- A needle-aiming robot has three cranks, each on a short shaft that a gearhead turns. Design that shaft; 150 a year.
- Datum: the housing's front face. Plus runs toward the gearhead.
- Bearings, bore 6 mm, at 0.8 to 3.8 and 8 to 11. The shaft must slide through both by hand and is then bonded; it needs a stop behind the rear one.
- Gearhead's output: 3 mm across, reaching from +15 to +3.5, with a 0.5 flat from +12 to its tip.
- Encoder ring: 7 outside, bore 5, at 11.7 to 13.2.
- Crank hub: bore 6, from +0.3 to −6.3. An M3 cone-point screw at −3.6 drives it.
- Loads: 0.8 N m of torque both ways, 1.2 N m of bending at the front bearing.
- No play between gearhead and crank. Little shadow under X-rays.

The shaft joins a 3 mm output to 6 mm bearings without play, in 19.3 mm of length. Titanium grade 2 is strong enough and casts less shadow than steel.

I turn the journal to 5.98, so it slides through the bearings and leaves room for the compound. A 7 mm collar, 0.7 long, stops against the rear inner ring and also seats the encoder's ring, which fits over a 4.96 end.

The output is bonded in a D-shaped bore, 8.2 long. At 0.8 N m the bond on the D's curved part carries 526 N over 57.5 mm², 9.1 MPa, with the flat behind it. The bore ahead is 3.2, wider than the D, so a broach passes right through.

At the front bearing the section is a 5.98 tube with a 3.2 bore: 1.2 N m gives about 62 MPa. A 90° dimple, 3 across, takes the cone-point screw, so the crank can't slip round or off.

The part in FreeCAD (millimetres):

```python
"""Crank shaft. Its dimple and the flat of its D-bore face +x."""

import math
import FreeCAD as App
import Part
from FreeCAD import Vector

BOND = 0.04                             # glue gap on a diameter
NOSE_L = 11
PLATE_T = 4
SHAFT_D = 6
SHAFT_SLIP = 0.02
COLLAR_D = 7
COLLAR_L = 0.7
SHAFT_BORE = 3.2
OUTPUT_D = 3
OUTPUT_L = 11.5
FLAT = 0.5
MAGNET_BORE = 5
MAGNET_L = 1.5
FACE_Z = NOSE_L + PLATE_T
MAGNET_Z = NOSE_L + COLLAR_L
HUB_SCREW_Z = -3.6
SHAFT_IN, DIMPLE_D, DIMPLE_HOLE = 6.1, 3, 1


def section_of(points):
    """The half section of a round piece, from (radius, z) corners."""
    corners = [Vector(r, 0, z) for r, z in points]
    return Part.Face(Part.makePolygon(corners + corners[:1]))


EDGE = 0.3                              # chamfer on the journal's front end
JOURNAL_R, SPINDLE_R, SHAFT_END = (SHAFT_D - SHAFT_SLIP) / 2, (MAGNET_BORE - BOND) / 2, MAGNET_Z + MAGNET_L
D_BORE_Z = (FACE_Z - OUTPUT_L, MAGNET_Z)
SHAFT_PROFILE = [(JOURNAL_R - EDGE, -SHAFT_IN), (JOURNAL_R, EDGE - SHAFT_IN), (JOURNAL_R, NOSE_L), (COLLAR_D / 2, NOSE_L), (COLLAR_D / 2, MAGNET_Z), (SPINDLE_R, MAGNET_Z), (SPINDLE_R, SHAFT_END)]


def flatted(d, flat_x):
    """A circle with one flat, which crosses the x axis at flat_x."""
    half = math.sqrt((d / 2) ** 2 - flat_x ** 2)
    low, high = Vector(flat_x, -half, 0), Vector(flat_x, half, 0)
    arc = Part.Arc(high, Vector(-math.copysign(d / 2, flat_x), 0, 0), low)
    return Part.Face(Part.Wire([arc.toShape(), Part.makeLine(low, high)]))


def d_bore_outline():
    return flatted(OUTPUT_D + BOND, (OUTPUT_D + BOND) / 2 - FLAT)


shaft = section_of([(SHAFT_BORE / 2, -SHAFT_IN), *SHAFT_PROFILE, (SHAFT_BORE / 2, SHAFT_END), (SHAFT_BORE / 2, D_BORE_Z[1]), (0, D_BORE_Z[1]),
                    (0, D_BORE_Z[0]), (SHAFT_BORE / 2, D_BORE_Z[0])]).revolve(Vector(0, 0, 0), Vector(0, 0, 1), 360)

d_bore = d_bore_outline().translated(Vector(0, 0, D_BORE_Z[0])).extrude(Vector(0, 0, D_BORE_Z[1] - D_BORE_Z[0]))
shaft = shaft.cut(d_bore)

# The 90 degree dimple runs on past the journal's surface
dimple = Part.makeCone(0, DIMPLE_D, DIMPLE_D, Vector(JOURNAL_R - DIMPLE_D / 2, 0, HUB_SCREW_Z), Vector(1, 0, 0))
dimple_hole = Part.makeCylinder(DIMPLE_HOLE / 2, JOURNAL_R, Vector(0, 0, HUB_SCREW_Z), Vector(1, 0, 0))
shaft = shaft.cut(dimple).cut(dimple_hole)

result = shaft.removeSplitter()
Part.show(result)
```
